We need the body of an AGV's drive wheel unit, 1,500 a year: it holds gears and oil, and carries wheel and motor on the vehicle by pairs of M8 screws 72 mm apart, 145 mm in from the wheel's outer face, on faces 65 mm above, below and in front of the axle. Behind the axle, the body's face at 136 mm takes a 6 mm setting ring and then the motor, its axis 28 mm up and 96 mm in, with an 80 mm spigot and four M6 studs on a 94 mm circle, 30° either side of the vertical, above and below; the parallel layshaft is 63.7 mm back and 14 mm up; 55 and 40 mm bearing cups end 141 and 138.25 mm in, each backed by a shim and circlip; and a cover with eight M6 screws, and a 6 mm dowel 60 mm back and 35 mm down, closes the front at 52.5 mm, where a 109 mm gear must enter. The floor pushes the tread, 20 mm in, with 2.9 kN up, 1.2 kN along and 1.5 kN sideways.

The body has to be oil-tight, stiff and wider inside than its openings. That asks for a casting with a sand core: A356 in a gravity die, with walls of about 6 mm (4 mm in the middle of the floor, roof and end wall, where the gear's round room comes nearest the outside), draft outside and 1.5 mm of stock in the cored bores.

The vehicle's screws are 125 mm inboard of mid-tread, so a hard turn twists the mount with 2.943 × 125 + 1.5 × 100 ≈ 518 N m. A thick band, 23 mm deep along the axle, takes this. Its pads stand 1.5 mm proud, so the rest of its rim stays as cast.

The front mouth is 112 mm, which lets the 109 mm gear in with 1.5 mm all round. A lobe beside it clears the layshaft. Both rear bearing seats are bored from the back, with circlip grooves behind them, so shims can be changed from outside. A round flange carries the motor's studs and runs out as a cone into the neck. The drain is in the floor under the big gear, the sump's lowest place.

The model, in build123d:

```python
"""Gear housing."""

import cmath
from functools import cache
from math import acos, atan, cos, degrees, radians, sin, sqrt
from build123d import *

SLIP = 0.02  # pins that are pushed in
LEAD_IN = 0.8
DRAFT = 1.2
STOCK = 1.5  # on cast faces that are machined
PITCH = {3: 0.5, 4: 0.7, 5: 0.8, 6: 1, 8: 1.25, 10: 1.5}
MOTOR_Y, MOTOR_RISE = 96, 28  # from the wheel's face, and above the axle
FLANGE_X = -136  # the housing's motor face
MODULE = 1.5
HELIX = 15
PINION_TEETH, GEAR_TEETH = 15, 69
PINION_R, GEAR_R = (MODULE * teeth / 2 / cos(radians(HELIX)) for teeth in (PINION_TEETH, GEAR_TEETH))
OFFSET = 14  # the motor's axis above the layshaft
LAY_RISE = MOTOR_RISE - OFFSET
LAY_X = -sqrt((PINION_R + GEAR_R) ** 2 - LAY_RISE**2)
SEAT_Y = 52.5
FRONT_BEARING, REAR_BEARING, LAY_BEARING = (40, 68, 19, 19, 14.5), (30, 55, 17, 17, 13), (17, 40, 13.25, 12, 11)  # ISO 355: d, D, T, B, C
FRONT_BEARING_Y = 54.5
GEAR_Y = FRONT_BEARING_Y + FRONT_BEARING[2]
GEAR_BOSS = 1.5
GEAR_W = 25
SPACER_Y = GEAR_Y + GEAR_BOSS + GEAR_W
REAR_BEARING_Y = 124
END_Y = REAR_BEARING_Y + REAR_BEARING[2]
OUTPUT_SHIM, LAY_SHIM = (48.5, 3), (34.5, 2.5)  # bore and middle thickness, which leave the cages their room
LAY_CLIP, REAR_CLIP = (42.5, 1.85, 1.75), (58, 2.15, 2)  # DIN 472: groove's diameter and width, ring's thickness
LAY_REAR_Y = 125
LAY_REAR_CUP_Y = LAY_REAR_Y + LAY_BEARING[2]
REAR_CLIP_Y, LAY_CLIP_Y = END_Y + OUTPUT_SHIM[1], LAY_REAR_CUP_Y + LAY_SHIM[1]
REAR_GROOVE_Y, LAY_GROOVE_Y = REAR_CLIP_Y + REAR_CLIP[2] - REAR_CLIP[1], LAY_CLIP_Y + LAY_CLIP[2] - LAY_CLIP[1]
BODY, BODY_CORNER, BODY_WALL = 60, 12, 6
BAND, BAND_CORNER, BAND_FRONT_Y, BAND_BACK_Y = 65, 50, 133, 156
PAD_FROM, PAD_RISE = 22, 1.5
MOUNT_SPAN, MOUNT_Y, MOUNT_DEPTH = 72, 145, 14  # M8
NECK_W, NECK_END_X, BAND_START_X = 96, -52, -69
NECK_HALF = BAND - MOTOR_RISE
LIP_H, LIP_END_X = 10, -74
FLANGE_D, FLANGE_T, CONE_END_X = 118, 14, -92
RIDGE_W, RIDGE_H = 3, 1.5  # along the top of the cone
FLUTE_AT, FLUTE_R, FLUTE_DEPTH = 30, 70, 1.2  # the shallow valleys beside the corner posts
BELLY = [(-58, -BODY, -12), (-98, -28, -15), (-108, MOTOR_RISE - NECK_HALF, -5)]
CHAMBER_FRONT_Y, CHAMBER_BACK_Y, CHAMBER_FLOOR_Y, REAR_BOSS_Y = 62, 137, 147, 126
MOUTH_D, LOBE_D, MOUTH_BLEND, CORE_EDGE = 112, 56, 6, 2
LAND_D = 129
LAND_T = 6.5
LAY_PAD_R = 26  # on the back, round the layshaft's bore
MOTOR_PILOT, FLANGE_STUD_R, FLANGE_STUD_ANGLES, FLANGE_THREAD = 80, 47, (60, 120, 240, 300), 17  # M6
CORNER_SCREW, LOBE_SCREW_R, LOBE_SCREW_ANGLES = 48, 38.5, (128, 168, 208, 248)
COVER_SCREWS = [(x * CORNER_SCREW, z * CORNER_SCREW) for x in (1, -1) for z in (1, -1)] + [
    (LAY_X + LOBE_SCREW_R * cos(radians(a)), LAY_RISE + LOBE_SCREW_R * sin(radians(a))) for a in LOBE_SCREW_ANGLES
]
DOWEL_AT = (-60, -35)
DOWEL_D = 6
DOWEL_DEPTH = 12
LEVEL_AT, BREATHER_AT, DRAIN_Y, DRAIN_BOSS = (41, 0), (0, 41), 88, 20  # M10 x 1; the drain lies under the output gear, in the sump's lowest place
COVER_THREAD = 18
PILOT_L = 10


def figure(corners, plane=Plane.XY):
    """A polygon through corners (u, v, edge): an edge above 0 is a chamfer, below 0 a radius."""
    with BuildSketch(plane) as sketch:
        Polygon(*[corner[:2] for corner in corners], align=None)
        for u, v, *edge in corners:
            if edge:
                vertex = sketch.vertices().sort_by_distance((u, v, 0))[0]
                chamfer(vertex, edge[0]) if edge[0] > 0 else fillet(vertex, -edge[0])
    return sketch.sketch


def section(outline):
    """The half section of a round piece, from corners (diameter, z, edge)."""
    return figure([(d / 2, *rest) for d, *rest in outline], Plane.XZ)


def turned(outline):
    with BuildPart() as piece:
        revolve(section(outline), Axis.Z)
    return piece.part


def polar(r, angle):
    return r * cos(radians(angle)), r * sin(radians(angle))


def xy(point):
    return point.real, point.imag


def across(y):
    """A plane square to the axle, with x and z as its axes; it looks toward the wheel."""
    return Plane.XZ.offset(-y)


def drill_depth(d, depth):
    return depth + 1.6 * PITCH[d]


@cache
def tapped(d, depth):
    """A blind tapped hole down from z = 0, with the tap drill's point."""
    core, deep = d - PITCH[d], drill_depth(d, depth)
    return turned([(0, 0), (0, -deep - 0.3 * core), (core, -deep), (core, -depth), (d, -depth), (d, 0)])


def reamed(d, depth):
    """A blind reamed hole down from z = 0, with the drill's point."""
    drill = round(d - 0.2, 1)
    return turned([(0, 0), (0, -depth - 1 - 0.3 * drill), (drill, -depth - 1), (drill, -depth), (d, -depth), (d, 0)])


MOTOR_PLANE = Plane((FLANGE_X, MOTOR_Y, MOTOR_RISE), x_dir=(0, -1, 0), z_dir=(-1, 0, 0))
FLANGE_FRONT_X = FLANGE_X + FLANGE_T
LAY_AT = (LAY_X, LAY_RISE)
PAD_PLANES = [Plane((*(BAND * v for v in (x, 0)), BAND * z), x_dir=(z, 0, -x), z_dir=(x, 0, z)) for x, z in ((0, 1), (1, 0), (0, -1))]
PARTING = Plane.XY.offset(MOTOR_RISE)
FLANGE_STUDS_AT = [polar(FLANGE_STUD_R, a) for a in FLANGE_STUD_ANGLES]
DRAIN_PLANE = Plane((0, DRAIN_Y, -BAND), x_dir=(1, 0, 0), z_dir=(0, 0, -1))


def body_outline():
    start = FLANGE_FRONT_X - 4
    return [(start, BAND), (start, MOTOR_RISE - NECK_HALF), *BELLY[::-1], (BODY, -BODY, -BODY_CORNER), (BODY, BODY, -BODY_CORNER), (NECK_END_X + 2, BODY, -2), (NECK_END_X, BAND)]


def on_axle(at=(0, 0), y=0):
    return Plane((at[0], y, at[1]), x_dir=(1, 0, 0), z_dir=(0, 1, 0))


def mouth(d, lobe_d, blend, plane):
    """The front opening's figure: a circle about the axle with a lobe about the layshaft."""
    lobe, big, small = complex(*LAY_AT), d / 2 + blend, lobe_d / 2 + blend
    swing = acos((big**2 + abs(lobe) ** 2 - small**2) / (2 * big * abs(lobe)))
    centres = [cmath.rect(big, cmath.phase(lobe) + way * swing) for way in (1, -1)]
    on_circle = [xy(centre * d / 2 / big) for centre in centres]
    on_lobe = [xy(lobe + (centre - lobe) * lobe_d / 2 / small) for centre in centres]
    with BuildSketch() as opening:
        with BuildLine():
            ThreePointArc(on_circle[0], xy(-lobe / abs(lobe) * d / 2), on_circle[1])
            RadiusArc(on_circle[1], on_lobe[1], blend)
            ThreePointArc(on_lobe[1], xy(lobe + lobe / abs(lobe) * lobe_d / 2), on_lobe[0])
            RadiusArc(on_lobe[0], on_circle[0], blend)
        make_face()
    return plane * opening.sketch


def drafted(plan):
    """A figure on the parting, drawn up and down with draft."""
    with BuildPart() as body:
        for way in (1, -1):
            extrude(figure(plan, PARTING), amount=110, dir=(0, 0, way), taper=DRAFT)
    return body.part


@cache
def housing_skin():
    """The casting's outside, with its stock; the die parts on the motor's axis, and a slide forms the end wall."""
    near, far = MOTOR_Y - NECK_W / 2 - 0.7, MOTOR_Y + NECK_W / 2 + 0.7
    flange_near, flange_far, back = MOTOR_Y - FLANGE_D / 2 - 4, MOTOR_Y + FLANGE_D / 2 + 4, BAND_BACK_Y + 3.2
    face, end = FLANGE_X - 2.2, BAND + 10
    neck = [(FLANGE_FRONT_X, near), (end, near), (end, back), (NECK_END_X + 3, back), (BAND_START_X, far), (FLANGE_FRONT_X, far)]
    pad_x = LAY_X - LAY_PAD_R
    with_flange = [(face, flange_near), (FLANGE_FRONT_X, flange_near), *neck[:3], (pad_x - 3, back), (pad_x - 3, far), neck[-1], (FLANGE_FRONT_X, flange_far), (face, flange_far)]
    lay_pad = [(pad_x - 1, MOTOR_RISE), (pad_x, LAY_RISE - LAY_PAD_R, 2 - LAY_PAD_R), (-BAND_CORNER + 12, LAY_RISE - LAY_PAD_R), (-BAND_CORNER + 12, LAY_RISE + LAY_PAD_R), (pad_x - 0.6, LAY_RISE + LAY_PAD_R, -10)]
    low = BAND - PAD_RISE
    cut = BAND + BAND_CORNER - low
    band = [(-low, -cut), (-cut, -low), (cut, -low), (low, -cut), (low, cut), (cut, low), (-low, low)]
    with BuildPart() as skin:
        extrude(figure(body_outline(), across(near - 1)), amount=back - near + 2, dir=(0, 1, 0))
        # flutes in the end wall
        with BuildSketch(across(SEAT_Y + 6)):
            with Locations(*[(BODY + FLUTE_R - FLUTE_DEPTH, z) for z in (FLUTE_AT, -FLUTE_AT)]):
                Circle(FLUTE_R)
        extrude(amount=SEAT_Y + 6 - BAND_FRONT_Y, mode=Mode.SUBTRACT)
        # land for the cover's O-ring, and the drain's boss
        add(on_axle() * turned([(0, near - 1), (LAND_D, near - 1), (LAND_D, SEAT_Y + LAND_T), (2 * BODY - 4, SEAT_Y + LAND_T + 4), (0, SEAT_Y + LAND_T + 4)]))
        add(DRAIN_PLANE * turned([(0, 1), (DRAIN_BOSS, 1), (DRAIN_BOSS + 3, BODY - BAND - 1), (0, BODY - BAND - 1)]))
        # mounting band with its pads
        extrude(figure(band, across(BAND_FRONT_Y)), amount=back + 1 - BAND_FRONT_Y, dir=(0, 1, 0))
        extrude(figure(band, across(BAND_FRONT_Y)), amount=2.5, dir=(0, -1, 0), taper=55)
        for plane in PAD_PLANES:
            for way in (1, -1):
                pad = [(PAD_FROM - 1, -PAD_RISE), (BAND_CORNER + PAD_RISE, -PAD_RISE), (BAND_CORNER - 1, 1), (PAD_FROM + 0.7, 1)]
                front = Plane(plane.origin + (0, BAND_FRONT_Y, 0), x_dir=plane.x_dir * way, z_dir=(0, -way, 0))
                extrude(figure(pad, front), amount=back + 1 - BAND_FRONT_Y, dir=(0, 1, 0))
        extrude(figure([(NECK_END_X - 2, BODY), (-BAND_CORNER + 3, BODY), (-BAND_CORNER + 3, BAND), (NECK_END_X - 2, BAND)], across(BAND_FRONT_Y)), amount=back + 1 - BAND_FRONT_Y, dir=(0, 1, 0))
        add(drafted([(face, near), *neck[1:-1], (face, far)]), mode=Mode.INTERSECT)
        # pad round the layshaft's bore
        extrude(figure(lay_pad, across(CHAMBER_BACK_Y)), amount=back + 1 - CHAMBER_BACK_Y, dir=(0, 1, 0))
        # motor flange and the cone that runs out into the neck, with the ridge along its top
        cone_l = CONE_END_X - FLANGE_X
        add(MOTOR_PLANE * turned([(0, 4), (0, -cone_l), (2 * NECK_HALF - 0.4, -cone_l), (FLANGE_D, -FLANGE_T - 1, -6), (FLANGE_D, 4)]))
        for x, r, h in ((FLANGE_FRONT_X + 2.5, FLANGE_D / 2 - 1.1, RIDGE_H / 3), (CONE_END_X + 2.5, NECK_HALF - 2.1, RIDGE_H)):
            with BuildSketch(Plane((x, MOTOR_Y, MOTOR_RISE + r), x_dir=(0, 1, 0), z_dir=(1, 0, 0))):
                Polygon((-RIDGE_W / 2 - 0.5, -2), (RIDGE_W / 2 + 0.5, -2), (RIDGE_W / 4, h), (-RIDGE_W / 4, h), align=None)
        loft()
        add(drafted(with_flange), mode=Mode.INTERSECT)
    return skin.part


@cache
def housing_core():
    """The sand core, with prints out through both openings and the motor flange."""
    inner, neck = BODY - BODY_WALL, FLANGE_FRONT_X + 3
    chamber = [(neck, BAND - BODY_WALL, -5), (neck, MOTOR_RISE - NECK_HALF + BODY_WALL, -4), (-104, MOTOR_RISE - NECK_HALF + BODY_WALL, -6), (-93, -24, -10), (-56, -inner, -8), (inner, -inner, -6), (inner, inner, -6), (NECK_END_X - 2, inner, -5), (NECK_END_X - 7, BAND - BODY_WALL, -4)]
    with BuildPart() as core:
        extrude(figure(chamber, across(CHAMBER_FRONT_Y)), amount=CHAMBER_BACK_Y - CHAMBER_FRONT_Y, dir=(0, 1, 0))
        fillet(core.faces().filter_by(Axis.Y).edges(), CORE_EDGE)
        with BuildSketch(across(CHAMBER_FRONT_Y)):
            Circle(MOUTH_D / 2)
        extrude(amount=CHAMBER_FRONT_Y - SPACER_Y - 4)
        with BuildSketch(across(CHAMBER_BACK_Y)):
            Circle(inner - 6)
        extrude(amount=CHAMBER_BACK_Y - CHAMBER_FLOOR_Y)
        fillet(core.edges().group_by(Axis.Y)[-1], CORE_EDGE)
        add(MOTOR_PLANE * turned([(0, 22), (0, -36), (52, -36), (52, -33), (MOTOR_PILOT - 2 * STOCK, -PILOT_L - 3), (MOTOR_PILOT - 2 * STOCK, 22)]))
        # bosses for the cover's screws and dowel
        with BuildSketch(across(CHAMBER_FRONT_Y)):
            with Locations(*COVER_SCREWS, DOWEL_AT):
                Circle(7)
            with Locations(*[(x * 1.1, z * 1.1) for x, z in COVER_SCREWS[:3]]):
                Circle(8)
        extrude(amount=CHAMBER_FRONT_Y - SEAT_Y - COVER_THREAD - 5.5, mode=Mode.SUBTRACT)
        # bosses for the rear bearings, with cored seats
        with BuildSketch(across(REAR_BOSS_Y)):
            Circle(REAR_BEARING[1] / 2 + 6.5)
            with Locations(LAY_AT):
                Circle(LAY_BEARING[1] / 2 + 6.5)
            with Locations((LAY_X / 2, LAY_RISE / 2)):
                Rectangle(30, 24, rotation=degrees(atan(LAY_RISE / LAY_X)))
        extrude(amount=REAR_BEARING_Y - CHAMBER_FLOOR_Y, mode=Mode.SUBTRACT)
        for at, d, floor in (((0, 0), REAR_BEARING[1] - 2 * STOCK, BAND_BACK_Y + 22), (LAY_AT, LAY_BEARING[1] - 2 * STOCK, BAND_BACK_Y - 3)):
            with BuildSketch(across(REAR_BEARING_Y)):
                with Locations(at):
                    Circle(d / 2)
            extrude(amount=REAR_BEARING_Y - floor)
        extrude(mouth(MOUTH_D - 2 * STOCK, LOBE_D, MOUTH_BLEND + 2, across(CHAMBER_FRONT_Y + 1)), amount=36)
    return core.part


def seat_outline():
    """What is milled off the front: all but the motor flange and the lip along the neck."""
    return [(FLANGE_FRONT_X + 0.5, -80), (80, -80), (80, 80), (LIP_END_X, 80), (LIP_END_X, BAND - LIP_H), (FLANGE_FRONT_X + 0.5, BAND - LIP_H, -5.5)]


def bore(d, start, end):
    """A bore from start to end with its lead-in, as a solid."""
    way = 1 if end > start else -1
    return turned([(0, start), (d + 2 * LEAD_IN, start), (d, start + way * LEAD_IN), (d, end), (0, end)])


def tube(bore_d, d, length):
    return turned([(bore_d, 0), (d, 0), (d, length), (bore_d, length)])


with BuildPart() as housing:
    add(housing_skin())
    add(housing_core(), mode=Mode.SUBTRACT)
    # faces
    extrude(figure(seat_outline(), across(SEAT_Y)), amount=12, dir=(0, -1, 0), mode=Mode.SUBTRACT)
    for plane in (*PAD_PLANES, on_axle(y=BAND_BACK_Y), MOTOR_PLANE):
        with BuildSketch(plane):
            Rectangle(*((2 * BAND, 400) if plane in PAD_PLANES else (200, 150) if plane.z_dir.Y else (150, 150)))
        extrude(amount=5, mode=Mode.SUBTRACT)
    # bores
    add(on_axle() * bore(MOUTH_D, SEAT_Y, CHAMBER_FRONT_Y + 1), mode=Mode.SUBTRACT)
    for at, bearing, clip, groove_y in (((0, 0), REAR_BEARING, REAR_CLIP, REAR_GROOVE_Y), (LAY_AT, LAY_BEARING, LAY_CLIP, LAY_GROOVE_Y)):
        add(on_axle(at) * bore(bearing[1], BAND_BACK_Y, REAR_BEARING_Y), mode=Mode.SUBTRACT)
        add(on_axle(at, groove_y) * tube(bearing[0], *clip[:2]), mode=Mode.SUBTRACT)
    add(MOTOR_PLANE * bore(MOTOR_PILOT, 0, -PILOT_L - 1), mode=Mode.SUBTRACT)
    # holes
    with Locations(across(SEAT_Y)):
        with Locations(*COVER_SCREWS):
            add(tapped(6, COVER_THREAD), mode=Mode.SUBTRACT)
        with Locations(DOWEL_AT):
            add(reamed(DOWEL_D + SLIP, DOWEL_DEPTH), mode=Mode.SUBTRACT)
    with Locations(*PAD_PLANES):
        with Locations((MOUNT_SPAN / 2, MOUNT_Y), (-MOUNT_SPAN / 2, MOUNT_Y)):
            add(tapped(8, MOUNT_DEPTH), mode=Mode.SUBTRACT)
    with Locations(MOTOR_PLANE):
        with Locations(*FLANGE_STUDS_AT):
            add(tapped(6, FLANGE_THREAD), mode=Mode.SUBTRACT)
    with BuildSketch(across(BAND_BACK_Y)):
        with Locations(LEVEL_AT, BREATHER_AT):
            Circle(5)
    extrude(amount=BAND_BACK_Y - CHAMBER_FLOOR_Y, mode=Mode.SUBTRACT)
    with Locations(DRAIN_PLANE):
        Hole(5, BAND - MOUTH_D / 2 + 1)

result = housing.part
```
